Four wheels carry a diver's cleaning cart along a painted ship's hull, pressed on by suction. Design the wheel body; hub and tread exist. Distances run outward from the cart's centreline.

- Tread: a 6 mm rubber band, 250 mm outside and 238 inside before it is stretched on. It zigzags over 58 mm of width, centred at 98, and is held by four 5 mm wood screws.
- Hub: a 40 mm barrel from 110 outward and a flange of 84 mm whose inner face is at 126, with five M8 bolts on a 64 circle.
- A motor, 120 mm in diameter, reaches into the wheel as far as 90. Its bearing housing, 104 mm across and then 64, reaches 108.
- Room: from 58 to 150.
- Load up to 4.9 kN, torque up to 115 N m.
- Seawater; little weight wanted under water. 48 a year.

A plastic that is about as heavy as water adds nothing to the cart's weight there and can't rust, so the body is HDPE, turned from a slice of rod.

The rim is 239 mm across, 1 mm over the band's inside, which keeps the tread stretched. It is 72 wide with 6 mm bevels, so 60 mm of flat carries the 58 mm zigzag. Four radial pilot holes, 3.8 mm, take the tread's screws.

The motor needs the inside. A well of 64 mm radius clears it by 4 mm and ends at the web, from 110 to 126. The bolt heads sink 6 mm into the web, since the bearing housing stops only 2 mm away. At 115 N m each bolt pushes with 720 N, about 9 MPa on the 10 mm of web left under its head.

Both flanks are dished 8 mm inside 100 mm radius. They also have 48 shallow slanting grooves each and four counterbored holes for M6 tie screws.

The model, in CadQuery:

```python
"""Wheel."""

import math
import cadquery as cq

WHEEL_D = 250
CLEAR = {5: 5.5, 6: 6.6, 8: 9, 10: 11, 12: 13.5, 16: 17.5}
WHEEL_IN, WHEEL_OUT, WHEEL_EDGE = 62, 134, 6
TREAD_T = 6
TREAD_SCREWS = 4
TREAD_STRETCH = 0.5
RIM_R = WHEEL_D / 2 - TREAD_T + TREAD_STRETCH
DISH_R, DISH_DEPTH, WELL_R, WEB_IN = 100, 8, 64, 110
WEB_OUT = WHEEL_OUT - DISH_DEPTH
SIPES, SIPE_R, SIPE_L, SIPE_W, SIPE_DEPTH, SIPE_SKEW = 48, 105, 16, 3, 2, 30
TIES, TIE_CIRCLE, TIE_SINK_D, TIE_SINK = 4, 152, 16, 7
WHEEL_HUB_BARREL = 40
WHEEL_BOLTS = 5
WHEEL_BOLT_CIRCLE = 64
WHEEL_SINK_D, WHEEL_SINK = 17, 6  # for the heads of the wheel's bolts
TREAD_PILOT = 3.8
TREAD_PILOT_DEPTH = 24


def at(x, y, z, way=(0, 0, 1), across=(1, 0, 0)):
    """A workplane whose own z looks along way."""
    return cq.Workplane(cq.Plane(origin=(x, y, z), xDir=across, normal=way))


def polar(r, angle):
    return cq.Vector(r * math.cos(math.radians(angle)), r * math.sin(math.radians(angle)), 0)


def tread_screw_places(r):
    return [at(*polar(r, a).toTuple()[:2], (WHEEL_IN + WHEEL_OUT) / 2, polar(1, a), (0, 0, 1)) for a in range(0, 360, 360 // TREAD_SCREWS)]


def wheel_section():
    r, bore = RIM_R, WHEEL_HUB_BARREL / 2 + 0.1
    return cq.Workplane("XZ").polyline([
        (bore, WEB_IN), (WELL_R, WEB_IN), (WELL_R, WHEEL_IN + DISH_DEPTH), (DISH_R - 4, WHEEL_IN + DISH_DEPTH), (DISH_R, WHEEL_IN), (r - WHEEL_EDGE, WHEEL_IN),
        (r, WHEEL_IN + WHEEL_EDGE), (r, WHEEL_OUT - WHEEL_EDGE), (r - WHEEL_EDGE, WHEEL_OUT), (DISH_R, WHEEL_OUT), (DISH_R - 4, WEB_OUT),
        (bore + 1, WEB_OUT), (bore, WEB_OUT - 1),
    ]).close()


WHEEL_SIDES = [at(0, 0, WHEEL_OUT), at(0, 0, WHEEL_IN, (0, 0, -1))]
SIPE_MIDDLE = cq.Vector(SIPE_R, 0, 0) + polar(SIPE_L / 2, SIPE_SKEW)
SIPE_ANGLE = math.degrees(math.atan2(SIPE_MIDDLE.y, SIPE_MIDDLE.x))

wheel = wheel_section().revolve(360, (0, 0, 0), (0, 1, 0))
for side in WHEEL_SIDES:
    wheel = (
        wheel.copyWorkplane(side)
        .polarArray(SIPE_MIDDLE.Length, SIPE_ANGLE, 360, SIPES)
        .slot2D(SIPE_L + SIPE_W, SIPE_W, SIPE_SKEW - SIPE_ANGLE)
        .cutBlind(-SIPE_DEPTH)
    )
for side in WHEEL_SIDES:
    wheel = (
        wheel.copyWorkplane(side)
        .polarArray(TIE_CIRCLE / 2, 45, 360, TIES)
        .cboreHole(CLEAR[6], TIE_SINK_D, DISH_DEPTH + TIE_SINK, WHEEL_OUT - WHEEL_IN)
    )
wheel = (
    wheel.copyWorkplane(at(0, 0, WEB_IN, (0, 0, -1)))
    .polarArray(WHEEL_BOLT_CIRCLE / 2, 0, 360, WHEEL_BOLTS)
    .circle(WHEEL_SINK_D / 2)
    .cutBlind(-WHEEL_SINK)
    .copyWorkplane(at(0, 0, WEB_IN, (0, 0, -1)))
    .polarArray(WHEEL_BOLT_CIRCLE / 2, 0, 360, WHEEL_BOLTS)
    .circle(CLEAR[8] / 2)
    .cutBlind(-(WEB_OUT - WEB_IN))
)
for place in tread_screw_places(RIM_R):
    wheel = wheel.copyWorkplane(place).circle(TREAD_PILOT / 2).cutBlind(-TREAD_PILOT_DEPTH)

result = wheel
```
